In a play-free joint, a ring of 1 mm balls rolls between the end of a hardened Ø9.5 barrel and this part, which is fixed on the joint's Ø4 pin. The ball cage measures 6 mm inside and 9 mm outside. Behind the ring, a needle cage sits 0.1 mm inside the barrel's 6 mm bore and must not creep out. Only 1 mm of length is free beyond the balls. Axial preload is 20 N and must be set at assembly, whatever the neighbours' tolerances. The peak thrust is 82 N. With 7,200 needed a year, fitting must be quick.

A ball race needs full hardness, so the collar is 100Cr6, turned from bar and hardened. Bore, hub and race are ground in one holding, which sets the race square to the bore.

Preload can't depend on a shoulder's position, so the collar slides on the pin with 0.04 mm of play and is bonded; the second one on each pin sets under a 2 kg weight. The play alone would let a collar tilt by 1.3° (0.04 mm over 1.75 mm). The weight squares it to the pin, by pressing collar and balls flat on the barrel's end; the first collar must set pressed on its balls in the same way. The bond is about 1.75 mm long: 82 N / (π x 4 x 1.75) = 3.7 MPa, a low stress for retaining compound.

The disc is Ø9.5 x 1, as wide as the barrel. A hub of Ø5.9 reaches 0.9 mm through the ball ring. It guides the cage with 0.1 mm of play, ends 0.1 mm short of the barrel, and blocks the needle cage's way out. It also gives the bond nearly twice the length that the disc alone would.

CAD program (build123d, mm):

```python
"""Thrust collar. The balls' race lies at z = 0, and the hub points to -z, at the barrel."""

from build123d import *

BREAK = 0.3  # lead-in and edge chamfers
BOND = 0.04  # play of a bonded seat
PLATE_PIN_D = 4
THRUST_T = 1
THRUST_HUB_D = 5.9
THRUST_HUB_L = 0.9
THRUST_EDGE = 0.15
PLATE_BARREL_D = 9.5


def chamfered(corners):
    """Corners (diameter, z) or (diameter, z, chamfer) as points (radius, z); the contour's two ends lie on end faces."""
    points = [Vector(c[0] / 2, c[1]) for c in corners]
    out = []
    for k, (corner, p) in enumerate(zip(corners, points)):
        if len(corner) == 2:
            out.append((p.X, p.Y))
            continue
        for step in (-1, 1):
            way = (points[k + step] - p).normalized() if 0 <= k + step < len(points) else None
            q = p + way * abs(corner[2]) if way else p - Vector(corner[2], 0)
            out.append((q.X, q.Y))
    return out


def half_section(outside, inside=None):
    """The half section of a turned piece; both contours run upward. A bore's end chamfers are negative: they open outward."""
    bore = chamfered(inside) if inside else [(0, outside[0][1]), (0, outside[-1][1])]
    with BuildSketch(Plane.XZ) as section:
        Polygon(*chamfered(outside), *bore[::-1], align=None)
    return section.sketch


THRUST_COLLAR = ([(THRUST_HUB_D, -THRUST_HUB_L, THRUST_EDGE), (THRUST_HUB_D, 0), (PLATE_BARREL_D, 0, THRUST_EDGE), (PLATE_BARREL_D, THRUST_T, BREAK)],
                 [(PLATE_PIN_D + BOND, -THRUST_HUB_L, -THRUST_EDGE), (PLATE_PIN_D + BOND, THRUST_T)])

with BuildPart() as collar:
    revolve(half_section(*THRUST_COLLAR), Axis.Z)

result = collar.part
```
